- Job: lies under the clamp that holds a prosthetic arm on a bone post. With two sprung plungers it lets the arm turn in a fall before the bone is overtwisted.
- Datum: the clamp's axis and flat underside, 43 mm across. A 15 mm spigot runs down through the part.
- Two M3 screws come through the clamp's floor, 11.5 mm either side of the axis, and stand 3 mm below it.
- Below, the part turns on a bronze flange 23 mm across.
- Two plungers press up from below with 130 N each, opposite one another and 16 mm from the axis. Each tip is a 5 mm flat with a 45° cone.
- It should start to give near 6 N m and pass at about 8.5, either way. It has no play when seated, and catches again within 40° of turn.
- Height available: 4 mm. Sweat reaches it.
- 50 a year.

The plungers' cones slide over the edges of this plate under load, and sweat gets in. So it is 420 stainless, milled soft and hardened to 50 HRC.

Both plungers must drop in together, so the number of notches is even. Twelve give a catch every 30°. Fourteen would leave only 0.7 mm between their mouths; twelve leave 1.9.

Each notch is a 5 mm hole with a 45° mouth, 0.7 mm deep and 6.4 mm wide, which the plunger's cone fills without play. The mouths start 12.8 mm from the axis, outside the bronze flange at 11.5.

The notches are turned 15° from the screws. In line with one, a notch would break into the screw's hole: the centres would be 4.5 mm apart, and the two radii add up to 4.7.

At 3.5 mm thick, the plate takes the full 3 mm of screw in its own M3 threads. The bore is 15.2 mm, clear of the spigot.

The model, in build123d:

```python
"""Notched ring. A hard plate under the clamp, with a ring of conical notches for the two plungers.
z = 0 is its underside, where the notches open; the clamp's underside lies on its top, at z = 3.5."""

from build123d import *

LEAD_IN = 0.3
CLAMP_D = 43
PUCK_KEY_R = 11.5
NOTCHED_T, NOTCHES, NOTCH_R, NOTCH_D, NOTCH_DEPTH = 3.5, 12, 16, 5, 0.7  # the plate under the clamp
NOTCHED_BORE = 15.2
CUT = Mode.SUBTRACT
Z = Vector(0, 0, 1)


def rod(d, start, way, length):
    """A cylinder of diameter d from a point along a direction."""
    return Solid.make_cylinder(d / 2, length, Plane(start, z_dir=way))


def seat(d, start, way, length, lead=LEAD_IN):
    """A bore with a lead-in at its mouth."""
    return rod(d, start, way, length).fuse(Solid.make_cone(d / 2 + lead, d / 2, lead, Plane(start, z_dir=way)))


with BuildPart() as ring:
    with BuildSketch():
        Circle(CLAMP_D / 2)
        Circle(NOTCHED_BORE / 2, mode=CUT)
        with GridLocations(0, 2 * PUCK_KEY_R, 1, 2):
            Circle(1.5, mode=CUT)
    extrude(amount=NOTCHED_T)
    with PolarLocations(NOTCH_R, NOTCHES, 180 / NOTCHES):
        add(seat(NOTCH_D, (0, 0, 0), Z, NOTCHED_T, NOTCH_DEPTH), mode=CUT)

result = ring.part
```
